- Ball half of a joint between a picking robot's arm or platform and a forearm rod.
- Datum: the ball's middle, with the stud's axis.
- Mating cup: plastic, for a Ø16 ball, covering the half away from the stud. The socket round it is 30 mm across, and its face lies 1.5 mm past the ball's middle on the stud's side. That face runs on along the forearm, 16 mm wide, to 42 mm from the ball's middle.
- The socket swings 42° to every side.
- Support: the end of an aluminium bar up to 30 mm wide and 28 mm high, with an M8 thread 16 mm deep on the stud's axis. You choose its distance from the ball.
- Force: 375 N along the forearm, reversing at every pick.
- Packing hall, wiped down; a worn stud is changed with a spanner.
- 3,600 a year.

A plastic cup lasts only against a hard, smooth ball, and wiping rules out plain steel. I turn the stud from 420 stainless, harden it and grind the ball.

The neck is Ø8. At its end, 11 mm from the ball's middle, 375 N straight across makes 375 × 11 / 50.3 = 82 MPa, little for hardened steel. A thicker neck would only eat into the ball.

Swing sets the length. At 42°, with the bar's end 23.5 mm from the ball's middle, the bar's nearest corner stays more than 2 mm off the socket's face; at 15 mm it would strike. Between neck and bar the stud widens in a cone to a Ø15 collar, which seats on the bar and has 13 mm flats for the spanner. The M8 end is 14 mm long, with a relief under the collar that lets it seat fully.

The ball's pole is cut flat at 7.7 mm.

CAD program (FreeCAD, mm):

```python
"""Ball stud."""

import math
import FreeCAD as App
import Part
from FreeCAD import Vector

BALL_D, STUD_NECK, STUD_COLLAR, STUD_FLATS = 16, 8, 15, 13
STUD_REACH, STUD_THREAD = 23.5, 14  # ball's middle to the bar, and M8 beyond
STUD_POLE, STUD_CONE, STUD_RELIEF = 7.7, (11, 17.5), (6.2, 2.5)
NECK_ROUND = 3


def stud_section(stock=0):
    """stock: left on the ball for grinding."""
    ball, neck, collar, tip = BALL_D / 2 + stock, STUD_NECK / 2, STUD_COLLAR / 2, STUD_REACH + STUD_THREAD
    pole, (core, relief) = math.sqrt(ball**2 - STUD_POLE**2), STUD_RELIEF

    # the round between ball and neck touches both from outside
    round_r = neck + NECK_ROUND
    round_z = math.sqrt((ball + NECK_ROUND)**2 - round_r**2)
    half = math.atan2(round_z, round_r) / 2
    scale = ball / (ball + NECK_ROUND)
    on_ball = Vector(round_r * scale, 0, round_z * scale)
    on_round = Vector(round_r - NECK_ROUND * math.cos(half), 0, round_z - NECK_ROUND * math.sin(half))
    on_neck = Vector(neck, 0, round_z)

    points = [(neck, round_z), (neck, STUD_CONE[0]), (collar, STUD_CONE[1]), (collar, STUD_REACH), (core / 2, STUD_REACH),
              (core / 2, STUD_REACH + relief), (4, STUD_REACH + relief), (4, tip - 1), (3, tip), (0, tip),
              (0, -STUD_POLE), (pole, -STUD_POLE)]
    outline = Part.makePolygon([Vector(r, 0, z) for r, z in points])
    ball_arc = Part.Arc(Vector(pole, 0, -STUD_POLE), Vector(ball, 0, 0), on_ball).toShape()
    neck_arc = Part.Arc(on_ball, on_round, on_neck).toShape()
    return Part.Face(Part.Wire([ball_arc, neck_arc, *outline.Edges]))


stud = stud_section().revolve(Vector(0, 0, 0), Vector(0, 0, 1), 360)
for x in (STUD_FLATS / 2, -STUD_FLATS / 2 - 5):
    stud = stud.cut(Part.makeBox(5, STUD_COLLAR, STUD_REACH - STUD_CONE[0], Vector(x, -STUD_COLLAR / 2, STUD_CONE[0])))

result = stud.removeSplitter()
Part.show(result)
```
